Two side plates, one left and one right, hang a robot's arm from a level top plate; with five robots a year that makes ten. Take the shoulder axis as datum, x backward and y up. The top plate's edge, 7.94 mm thick, is centred at y = 125.5 and runs from x = −46 to 64, with M4 threads at x = −36, 9 and 54 and 4 mm dowels at −14 and 31. A bearing, 28 mm across and 7 mm wide with its 1.5 mm flange, sits at the datum. At (46, 104) one side holds a 16 mm flanged bearing, the other a gearmotor with a 15.97 mm pilot and four M3 threads on a 17 mm radius. A belt joins these two axes outside and transmits 262 N at peak. Its idler, at (−2, 57), slides on a plate held by M3 screws at (−10, 77) and (−17, 93). A 5 mm stop pin stands at (−17.3, 22.5). Parts turn overhead from y = 138.

The belt needs two parallel axes, √(46² + 104²) = 113.7 mm apart, so both bearing seats are bored in one set-up. The outline is laser-cut from 7.94 mm 6061 plate. That thickness holds the 5.5 mm of the bearing behind its flange. Even twice the belt's 262 N, to allow for preload and the arm's weight, presses there with only 524 / (28 × 5.5) = 3.4 MPa.

One plate serves both sides. The 16 mm seat takes either the small bearing or the motor's pilot, and the seats have a lead-in on both faces, so a bearing can be pressed in from whichever face is outside. This saves a second drawing and set-up.

The plate narrows from the top plate's 110 mm to a 24 mm radius round the shoulder bearing. Its top edge at 134 mm stays 4 mm below the turning parts. A 15 mm hole behind the idler gives its nut room to move while the belt is tensioned.

The part in CadQuery (millimetres):

```python
"""Cheek."""

from math import acos, atan2, cos, dist, sin
import cadquery as cq

T8 = 7.94
CLEAR = {2.5: 2.9, 3: 3.4, 4: 4.5, 5: 5.5, 6: 6.6}
LEAD_IN = 0.4
TIGHT, SNUG = 0.02, 0.01  # the stop pin, and bearings, are pressed into holes reamed or bored so much under; the 4 mm dowels' holes are full size
STAR_Z = 141
RECESS = 1.5
SLEW_T = 12
CROSS_BEARING = (8, 16, 5, 18, 1.1)
PITCH_BEARING = (15, 28, 7, 30.5, 1.5)
YAW_BEARING_Z = STAR_Z + RECESS - SLEW_T
CHEEK_TOP = 134
CHEEK_R = 24
TOP_X = (-46, 64)
TOP_Z = YAW_BEARING_Z - 1 - T8
CROSS_AT, IDLER_AT = (46, 104), (-2, 57)
LIFT_STOP_D = 5
LIFT_STOP = [(-17.3, 22.5)]

CENTRE = [(0, 0)]
CHEEK_HOLES = [(x, TOP_Z + T8 / 2) for x in (-36, 9, 54)]
CHEEK_DOWELS = [(x, TOP_Z + T8 / 2) for x in (-14, 31)]
TENSION_HOLES = [(-8, 20), (-15, 36)]


def tangent(a, b):
    """The straight run from one circle (x, y, r) to the next; it leaves a positive radius on its left."""
    angle = atan2(b[1] - a[1], b[0] - a[0]) - acos((a[2] - b[2]) / dist(a[:2], b[:2]))
    return [(x + r * cos(angle), y + r * sin(angle)) for x, y, r in (a, b)]


def outline(*circles):
    """Straight runs and arcs along circles (x, y, r), counter-clockwise; a negative radius is a hollow."""
    runs = [tangent(a, b) for a, b in zip(circles, circles[1:] + circles[:1])]
    sketch = cq.Workplane("XY").moveTo(*runs[0][0])
    for run, after in zip(runs, runs[1:] + runs[:1]):
        sketch = sketch.lineTo(*run[1]).tangentArcPoint(after[0], relative=False)
    return sketch.close()


front, rear = TOP_X[0] + 3, TOP_X[1] - 3
cheek = (
    outline(
        (0, 0, CHEEK_R),
        (rear - 7, 84, 10),
        (rear, CHEEK_TOP - 3, 3),
        (front, CHEEK_TOP - 3, 3),
        (front + 7, 102, 10),
        (-CHEEK_R - 10, 48, -10),
    )
    .extrude(T8)
    .faces(">Z").workplane(origin=(0, 0, 0))
    .pushPoints(CENTRE).hole(PITCH_BEARING[1] - SNUG)
    .pushPoints([CROSS_AT]).hole(CROSS_BEARING[1] - SNUG)
    .pushPoints(CHEEK_DOWELS).hole(4)
    .pushPoints(LIFT_STOP).hole(LIFT_STOP_D - TIGHT)
)

# lead-ins on both rims of every fitted hole
cheek = cheek.edges("%CIRCLE").filter(lambda e: len(e.Vertices()) == 1).chamfer(LEAD_IN)

cheek = cheek.faces(">Z").workplane(origin=(0, 0, 0)).pushPoints(CHEEK_HOLES).hole(CLEAR[4])
cheek = cheek.faces(">Z").workplane(origin=(*CROSS_AT, 0)).polarArray(17, 45, 360, 4).hole(CLEAR[3])
cheek = (
    cheek.faces(">Z").workplane(origin=(*IDLER_AT, 0))
    .pushPoints(TENSION_HOLES).hole(3)
    .pushPoints(CENTRE).hole(15)  # room for the idler's nut as the belt is tensioned
)

result = cheek
```
